Design the soft keys of an operator panel, 200 a year, used with linty and oily fingers.

Coordinates are in mm from the panel's centre, x right, y up. Keys: x = -95, -72, -49, -26 at y = -42 and -64; x = 94 at y = 60, 36, 12, -12, -36, -60; and four cursor keys 13 mm right, left, above and below (28, -53).

Each key comes through a 15 mm hole in a 3 mm front wall. A circuit board lies 5.6 mm behind that wall, with a 5 mm high switch under each key. Screw posts 7 mm thick join wall and board at (-83.5, -53), (-37.5, -53), (-2, -53), (58, -53), (79, -48), (79, 0) and (79, 48).

A display fills the space left of x = 70 and above y = -24. The case leaves room out to x = ±111 and y = ±80.

One silicone moulding carries all eighteen keys and closes their holes against lint. It follows the switches in an L round the display, 3 mm clear of it at the side and 6 mm below. It is 5.6 mm thick and fills the gap between wall and board, so it needs no fastening. Seven 7.4 mm holes pass the posts and locate it.

The keys are 14 mm across at the foot and taper slightly, which leaves 0.5 mm all round in the 15 mm holes and helps them out of the mould. They stand 5 mm above the mat, 2 mm proud of the wall.

Below each key the mat is hollow. A web 0.8 mm thick is left round it, and this flexes when the key is pressed. The hollow is 5.3 mm deep over the switch, so a resting key stays 0.3 mm off it.

CAD program (CadQuery, mm):

```python
"""Key mat."""

import cadquery as cq

PANEL_WALL = 3
KEYS = [(-95 + 23 * k, y) for y in (-42, -64) for k in range(4)] + [(94, 60 - 24 * k) for k in range(6)]
CURSOR_AT, CURSOR_R = (28, -53), 13
CURSORS = [(CURSOR_AT[0] + CURSOR_R * x, CURSOR_AT[1] + CURSOR_R * y) for x, y in ((1, 0), (0, 1), (-1, 0), (0, -1))]
KEY_D = 14
KEY_MAT = 5.6
KEY_OUTLINE = [(-108, -77), (109, -77), (109, 72), (73, 72), (73, -30), (-108, -30)]
KEY_SCREWS = [(-83.5, -53), (-37.5, -53), (-2, -53), (58, -53), (79, -48), (79, 0), (79, 48)]


def cones(r1, r2, height, spots, z=0):
    cone = cq.Solid.makeCone(r1, r2, height)
    return cq.Workplane("XY", origin=(0, 0, z)).pushPoints(spots).eachpoint(lambda loc: cone.moved(loc), True)


mat = (
    cq.Workplane("XY")
    .polyline(KEY_OUTLINE)
    .close()
    .extrude(KEY_MAT)
    .edges("|Z")
    .fillet(3)
    .pushPoints(KEY_SCREWS)
    .circle(7.4 / 2)
    .cutThruAll()
)
mat = mat.union(cones(KEY_D / 2, KEY_D / 2 - 0.3, PANEL_WALL + 2, KEYS + CURSORS, KEY_MAT))
# each key hangs on a thin web over its 5 mm switch
mat = mat.cut(cones(KEY_D / 2 + 1.6, KEY_D / 2 + 1.2, KEY_MAT - 0.8, KEYS + CURSORS))
mat = mat.cut(cones(5.4, 5, 5.3, KEYS + CURSORS))

result = mat
```
